- Keeps the two webs of a cart's main beam square and upright just beyond a wheel.
- Datum: the wheel's axle. The part stands across the beam, 190 mm outward along the track.
- Webs: inner faces 188 apart.
- Deck underside: 365 above the axle.
- Below, each web stands on a strip whose top is 133 above the axle and which reaches 29 in from the web. Between the strips it is open.
- The wheel turns in that opening, 195 in radius over its flange.
- Side force from the rail: about 7 kN.
- Continuous weld beads run along the webs' top and bottom edges.
- Quantity: 240 a year.

The webs need a shear panel between them, as low as possible but clear of the wheel. A plate 188 × 232 fills the space from the deck down to the strips. Its lower edge is then √(185² + 133²) = 228 mm from the axle, which leaves 33 to the wheel's flange.

The 7 kN side force gives only 7,000/(188 × 10) = 4 MPa of shear. Strength therefore does not set the thickness; 10 mm S355 gives a stiff panel that takes the same size of weld as the deck.

All four corners are cut off by 15 mm. This lets the long beads of the webs pass, and the plate drops in without grinding. It is a plain laser-cut flat, the same either way round.

CAD program (FreeCAD, mm):

```python
"""End diaphragm.

The origin is in the middle of the top edge, against the deck's underside: 365 above the wheel's axle and 190 outward from it.
x runs across the beam, y up, z along the track.
"""

import FreeCAD as App
import Part
from FreeCAD import Vector

RAIL_H = 134
THIN, THICK = 10, 12  # plate thicknesses
DECK_H = 550
TOP = RAIL_H + DECK_H
UNDER = TOP - THIN
WHEEL_D = 350
AXLE_Z = RAIL_H + WHEEL_D / 2
WEB_OFFSET = 100  # each web of a main beam, from the wheel's mid-plane
SEAT = 121
SHALLOW = UNDER - AXLE_Z - SEAT - THICK  # web depth over the wheels
depth = SHALLOW
width = 2 * WEB_OFFSET - THICK

plate = Part.makeBox(width, depth, THIN, Vector(-width / 2, -depth, -THIN / 2))
corners = [e for e in plate.Edges if abs(e.CenterOfMass.z) < 1e-6]
plate = plate.makeChamfer(15, corners)

result = plate
Part.show(result)
```
